Distances run from the lever's link hole along the lever.

- What it does: gives the operator a cross bar to pull a press shut and lift it open.
- Lever: a 6 mm steel tang, standing on edge, ends at 108 mm. It is about 11 mm deep at 50 mm, 8 mm at 94 mm and 11 mm at its end. The steel nearer than 50 mm must stay bare.
- Hand: the bar's axis is at 184 mm, square to the tang, with room for a whole hand. A soft grip 70 mm long and up to 24 mm thick goes round it and must not turn.
- Below: when shut, the press's cover is 60 mm under the bar's axis.
- Load: 150 N at the bar, either way, 150 cycles a day.
- Indoor use; 10,000 a year.

A stirrup carries the bar at both ends, so an off-centre pull does not hang on one joint. It is moulded in PA6-GF30 straight onto the tang, whose wider end locks it against pulling off. The 150 N pull bears on the 58 mm of covered tang with about 5 MPa.

The arms leave 91 mm between them for the hand. The bar is 18 mm thick, which leaves 3 mm for the grip at its middle.

The body is 16 mm deep and cored from below, leaving side walls of about 2.5 mm under a 3 mm roof. This avoids thick sections that would sink, and the top stays closed. The tang keeps plastic on both sides.

Two slots along the bar thin it in the same way, and the grip's material fills them, so it cannot turn. The mould parts in the middle plane, with draft to both sides.

The part in CadQuery (millimetres):

```python
"""Handle. Moulded on the lever's tang: the origin is at the lever's link hole, the stirrup lies along -y."""

import cadquery as cq

LEVER_T = 6
HANDLE_T, NECK_FROM, TANG_L, GRIP_AT = 16, 50, 108, 184
HANDLE_PLAN = [(9.5, NECK_FROM, 3), (15, 114, 8), (58, 143, 16), (58, GRIP_AT), (46, GRIP_AT), (46, 150, 7), (0, 123, 10)]
HANDLE_CORE = [(5.3, 53.5), (7.3, 53.5), (12.7, 115.3, 8), (55.5, 144.3, 13), (55.5, 175.5), (48.5, 175.5), (48.5, 148.6, 9), (1.2, 120.8), (1.2, 110.5), (5.3, 110.5)]  # cored from below
BAR_D = 18


def outline(points):
    """A flat face through corners (x, y) or (x, y, radius)."""
    anticlockwise = sum(a[0] * b[1] - a[1] * b[0] for a, b in zip(points, points[1:] + points[:1])) > 0
    corners = [cq.Vector(p[0], p[1], 0) for p in (points if anticlockwise else points[::-1])]
    face = cq.Face.makeFromWires(cq.Wire.makePolygon(corners, close=True))
    for x, y, r in (p for p in points if len(p) == 3):
        corner = min(face.Vertices(), key=lambda v: (v.Center() - cq.Vector(x, y, 0)).Length)
        face = face.fillet2D(r, [corner])
    return face


def both_sides(half):
    """The corners of a half outline, and their mirror images about x = 0."""
    return half + [(-p[0], *p[1:]) for p in half[::-1] if p[0]]


def drafted(face, z0, z1, draft):
    """A prism on a face, which narrows from z0 toward z1."""
    return cq.Workplane("XY").add(face).extrude(z1 - z0, taper=draft).translate((0, 0, z0))


def tang():
    """The end of the lever that the handle is moulded on."""
    return (
        cq.Workplane("YZ")
        .polyline([
            (6 - NECK_FROM, -5.6), (6 - NECK_FROM, 5.6), (14 - TANG_L, 4),
            (-TANG_L, 5.5), (-TANG_L, -5.5), (14 - TANG_L, -4),
        ])
        .close()
        .extrude(LEVER_T / 2, both=True)
        .edges("|X and <Y").fillet(3)
        .edges(cq.selectors.BoxSelector((-1, 13 - TANG_L, -5), (1, 15 - TANG_L, 5))).fillet(20)
    )


plan, low, roof = outline(both_sides([(p[0], -p[1], *p[2:]) for p in HANDLE_PLAN])), -HANDLE_T / 2, HANDLE_T / 2 - 3

upper = drafted(plan, 0, HANDLE_T / 2, 2)
lower = upper.mirror("XY")
handle = (
    upper.faces(">Z").edges()
    .filter(lambda e: e.Center().y > 1 - GRIP_AT)
    .chamfer(1.8)
    .union(lower)
    .union(cq.Workplane("YZ", origin=(-50, -GRIP_AT, 0)).circle(BAR_D / 2).extrude(100))
)
for s in (1, -1):
    knuckle = (
        cq.Workplane("YZ", origin=(s * 45.5, -GRIP_AT, 0))
        .circle((BAR_D + 2) / 2)
        .extrude(s * 13)
        .edges("%CIRCLE").fillet(2)
    )
    handle = handle.union(knuckle)
for s in (1, -1):
    core = drafted(outline([(s * p[0], -p[1], *p[2:]) for p in HANDLE_CORE]), low, roof, 0.6)
    groove = (
        cq.Workplane("XY", origin=(0, s * 3.5 - GRIP_AT, low - 2))
        .slot2D(2 * 54 + 4.4, 4.4)
        .extrude(roof + 0.5 - (low - 2), taper=0.6)
    )
    handle = handle.cut(core).cut(groove)

result = handle.cut(tang())
```
